A drone's rotor has two folding blades, each on its own upright post. We need the piece that ties the posts' upper ends together and limits how far the blades fold.

Heights count from the motor's top face. The posts stand 16 mm each side of the motor's axis, 4.97 mm in diameter above a flange; they'll be cut flush with your part's top and take an M3 screw and washer. The blade roots lie between 4.5 and 8.9 mm, with a radius of 5.3 mm round each post. Spring washers of 11 mm lie on them, up to 9.5 mm. At 95 degrees of fold either way, a flat shoulder of each blade comes to lie 2.4 mm from the line through the posts, between 8.7 and 13 mm from the motor's axis. It must be stopped there.

At 6,000 rpm a blade of 15.5 g, centred 92 mm out, pulls with about 560 N. Outdoors, in rain. Four per aircraft make 40,000 a year.

Without a tie at the top, each post would carry its blade's 560 N as a cantilever. A plate across both posts turns most of that into plain tension between two equal and opposite blades. By levers, about 65 % of the pull reaches the plate, or 365 N. At a post's bore the section is (11 - 5) x 2 = 12 mm2, so the stress is about 30 MPa. That is modest for die-cast aluminium A380.

The plate is 43 x 11 x 2 mm with round ends. Under it a bar 4.8 mm wide hangs down 4.4 mm between the blade roots. Its sides are the fold stops. It reaches 10.3 mm from the axis: far enough to meet the shoulders, and 0.4 mm short of the round roots.

Plate and bar come from a simple tool with draft on the bar. A blind hole from above cores out the thick middle. The two post holes are reamed to 5 mm in a jig, since they must share the load with hardly any play: 0.03 mm on the posts. Then the part is painted with these holes plugged, for 0.02 mm of paint on their walls would already close that play.

The part in build123d (millimetres):

```python
"""Hub plate. z = 0 is the plate's underside, 9.5 mm above the motor's top face."""

import math
from typing import NamedTuple
from build123d import *

CUT = Mode.SUBTRACT
BLADE_PIVOT = 16
HUB_T = 2
POST_D = 5
HUB_BAR = (10.3, 2.4)


def rect(x0, x1, y0, y1):
    return [(x0, y0), (x1, y0), (x1, y1), (x0, y1)]


def outline(points, r=0, inset=0, z=0, even=False):
    """A polygon with round corners (a third number is that corner's radius), drawn in by inset, at height z; even."""
    corners = [Vector(p[0], p[1], z) for p in points]
    turn = math.copysign(1, sum(a.cross(b).Z for a, b in zip(corners, corners[1:] + corners[:1])))
    spans = []
    for k, b in enumerate(corners):
        u, v = (b - corners[k - 1]).normalized(), (corners[(k + 1) % len(corners)] - b).normalized()
        bend = turn * math.atan2(u.cross(v).Z, u.dot(v))
        b = b + Vector(-u.Y - v.Y, u.X + v.X) * (turn * inset / (1 + u.dot(v)))
        radius = points[k][2] if len(points[k]) > 2 else r
        radius = radius if even else radius and max(radius - math.copysign(1, bend) * inset, 0.4)
        leg = radius * math.tan(abs(bend) / 2)
        spans.append((b - u * leg, b + (v - u).normalized() * radius * (1 / math.cos(bend / 2) - 1), b + v * leg) if radius else (b,))
    edges = []
    for span, after in zip(spans, spans[1:] + spans[:1]):
        if len(span) > 1:
            edges.append(Edge.make_three_point_arc(*span))
        edges.append(Edge.make_line(span[-1], after[0]))
    return Wire(edges)


def tier(points, r, *levels, on=Plane.XY):
    """A drafted body: one outline at each level (height, inset); a third item is that level's own outline."""
    return Solid.make_loft([on * outline(level[2] if len(level) > 2 else points, r, level[1], level[0]) for level in levels], ruled=True)


def rib(x0, x1, y0, y1, root, tip, on=Plane.XY, r=0, draft=0.6):
    """A drafted rib or pad; the sizes hold at its root."""
    return tier(rect(min(x0, x1), max(x0, x1), y0, y1), r, (root, 0), (tip, abs(tip - root) * slope(draft)), on=on)


def turned(profile, at=(0, 0, 0), along=(0, 0, 1)):
    """A body of revolution from its section, as (radius, height)."""
    section = Face(Wire.make_polygon([(r, 0, z) for r, z in profile]))
    return Plane(at, z_dir=along) * Solid.revolve(section, 360, Axis.Z)


def rod(d, at, along, length, draft=0):
    """A round boss or core pin; draft narrows it along its length."""
    return turned([(0, 0), (d / 2, 0), (d / 2 - length * slope(draft), length), (0, length)], at, along)


def slope(degrees):
    return math.tan(math.radians(degrees))


class Bore(NamedTuple):
    """A drilled hole: tapped, reamed or countersunk if it says so."""
    at: tuple
    along: tuple
    d: float
    depth: float
    tap: bool = False
    ream: bool = False
    sink: float = 0
    spot: float = 0     # the drill starts this far above the face


PITCH = {2: 0.4, 2.5: 0.45, 3: 0.5, 4: 0.7}


def drilled(bore):
    """The room that a bore takes; a tapped one runs on at its core size, and each ends in the drill's point."""
    r, z = bore.d / 2, bore.depth
    mouth = [(bore.sink / 2 + bore.spot, -bore.spot), (r, bore.sink / 2 - r)] if bore.sink else [(r, -bore.spot)]
    end = [(r, z)]
    if bore.tap:
        r, z = r - PITCH[bore.d] / 2, z + 3 * PITCH[bore.d]
        end += [(r, bore.depth), (r, z)]
    return turned([(0, -bore.spot), *mouth, *end, (0, z + 0.6 * r)], bore.at, bore.along)


DOWN = (0, 0, -1)
SIDES = (-1, 1)
HUB_SIZE = (2 * BLADE_PIVOT + 11, 11)


def hub_plate_casting():
    """The bar under it stops the folded blades."""
    (long, wide), (x, y) = HUB_SIZE, HUB_BAR
    with BuildPart() as plate:
        add(tier(rect(-long / 2, long / 2, -wide / 2, wide / 2), 5.2, (0, 0), (HUB_T - 0.6, 0.04), (HUB_T, 0.6)))
        add(rib(-x, x, -y, y, 0, -4.4, draft=0.55))
        add(rod(3, (0, 0, HUB_T), DOWN, 4.5, 3), mode=CUT)
    return plate.part


HUB_BORES = [Bore((s * BLADE_PIVOT, 0, HUB_T), DOWN, POST_D, HUB_T + 1.5, ream=True) for s in SIDES]
casting = hub_plate_casting()
bores = HUB_BORES
milled = ()

with BuildPart() as piece:
    add(casting)
    for cut in milled:
        add(cut, mode=CUT)
    add([drilled(bore) for bore in bores], mode=CUT)

result = piece.part
```
